- Purpose: shows spectators which way a racing quadcopter is pointing. It stands on the rear of the body's roof.
- Datum: the front fixing hole, on the centre line; y rearward, z = 0 on the flat roof.
- Fixing: three M2 screws from inside the roof, at (0, 0) and (±5.6, 14). They enter 3 mm.
- A body screw lies in a 5.4 mm well at y = 33.6; a key must reach it from above with the fin in place.
- Load: a 50 N sideways push by a hand near the top.
- Height: at most 35 mm.
- Outdoors, with frequent crashes; 2,000 a year.

A single upright blade vanishes when seen from behind, so I use two that lean out 38° from a common valley and sweep back to points 46 mm apart and 28.9 mm up. The valley ends in a notch ahead of the well, and a key passes between the blades.

Polycarbonate takes the knocks. Each blade thins from about 3.8 mm at the heel to 1.7 mm at the tip. Pushed with 50 N at 26 mm height, the fin tries to tip over the edge of its far boss, and the most loaded screw pulls about 66 N; that and the blade's root are to be tested.

The screws go into brass inserts in holes 3 mm wide and 3.4 mm deep. At the front hole the bare valley is only 2.3 mm high, so a shallow crease fills it to 4.2 mm. The rear pair has 6 mm bosses that run up into the blades. The mould's core rises under both blades and parts along their edges, so it needs no slides.

The part in CadQuery (millimetres):

```python
"""Fin. Two swept blades that meet in a V. It is screwed on from inside the canopy. Here the front fixing hole is at y = 66, not 0."""

import math
import cadquery as cq

DRAFT = 1  # degrees: of moulded walls
FIN_LEAN, FIN_VALLEY = 38, ((43, 3.7), (93.6, 0.6))  # the blades' inner faces meet in a line from bow to notch: y, height
FIN_KNEE, FIN_TIP = (94, 28.3), (112, 28.9)  # on the inner face: y, height
FIN_NOSE_Y, FIN_HEEL_Y = 40.5, 93.2
FIN_OUTSIDE = ((2.6, 43.2, 0), (5.9, 47.6, 4.9), (23.1, 94.3, 26.6), (24, 109, 27.6), (4.4, 95, 0))  # bow, cheek, knee, tip, heel
FIN_KEEL, FIN_CREASE = ((47, 5.6), (66, 5.5)), (66, 4.2)  # the shallow V in the valley: its edge on the inner face, and its middle
FIN_SCREWS, FIN_BOSS_D, FIN_INSERT = ((0, 66), (5.6, 80), (-5.6, 80)), 6, (3, 3.4)  # holes of M2 heat-set inserts
SLOPE = math.tan(math.radians(DRAFT))


def on_blade(y, z):
    """A point on the inner face of the fin's left blade."""
    (bow_y, bow_z), (notch_y, notch_z) = FIN_VALLEY
    valley = notch_z + (bow_z - notch_z) * (notch_y - y) / (notch_y - bow_y)
    return (z - valley) * math.tan(math.radians(FIN_LEAN)), y, z


def convex_polyhedron(corners):
    """The convex solid that spans the corners."""
    points = [cq.Vector(*corner) for corner in corners]
    sides = {}  # the corners of each flat side, and its normal
    for i, a in enumerate(points):
        for j, b in enumerate(points[:i]):
            for c in points[:j]:
                normal = (b - a).cross(c - a).normalized()
                heights = [(p - a).dot(normal) for p in points]
                if max(heights) < 1e-6 or min(heights) > -1e-6:
                    outward = normal if max(heights) < 1e-6 else normal * -1
                    sides[tuple(k for k, height in enumerate(heights) if abs(height) < 1e-6)] = outward
    faces = []
    for side, normal in sides.items():
        rim = [points[k] for k in side]
        middle = sum(rim, cq.Vector(0, 0, 0)) * (1 / len(rim))
        x_dir = (rim[0] - middle).normalized()
        y_dir = normal.cross(x_dir)
        rim.sort(key=lambda p: math.atan2((p - middle).dot(y_dir), (p - middle).dot(x_dir)))
        faces.append(cq.Face.makeFromWires(cq.Wire.makePolygon(rim, close=True)))
    return cq.Workplane(obj=cq.Solid.makeSolid(cq.Shell.makeShell(faces)))


BLADE_CORNERS = [(0, FIN_NOSE_Y, 0), (0, FIN_HEEL_Y, 0), *[on_blade(*at) for at in (*FIN_VALLEY, FIN_KNEE, FIN_TIP)], *FIN_OUTSIDE]

bow, notch, knee = (cq.Vector(*on_blade(*at)) for at in (*FIN_VALLEY, FIN_KNEE))
under_blade = (
    cq.Workplane(cq.Plane(origin=notch, normal=(notch - bow).cross(knee - bow)))
    .workplane(offset=0.5)
    .rect(200, 200)
    .extrude(100)
)
boss = cq.Workplane(
    obj=cq.Solid.makeCone(FIN_BOSS_D / 2, FIN_BOSS_D / 2 + FIN_KNEE[1] * SLOPE, FIN_KNEE[1], pnt=cq.Vector(*FIN_SCREWS[1], 0))
).intersect(under_blade)

keel = convex_polyhedron(
    [bow.toTuple(), notch.toTuple(), *[on_blade(*at) for at in FIN_KEEL], (0, *FIN_CREASE), (0, FIN_CREASE[0], 1)]
)
inserts = cq.Workplane("XY").pushPoints(FIN_SCREWS).circle(FIN_INSERT[0] / 2).extrude(FIN_INSERT[1])
fin = (
    convex_polyhedron(BLADE_CORNERS)
    .union(keel)
    .union(boss)
    .mirror("YZ", union=True)
    .cut(inserts)
)

result = fin
```
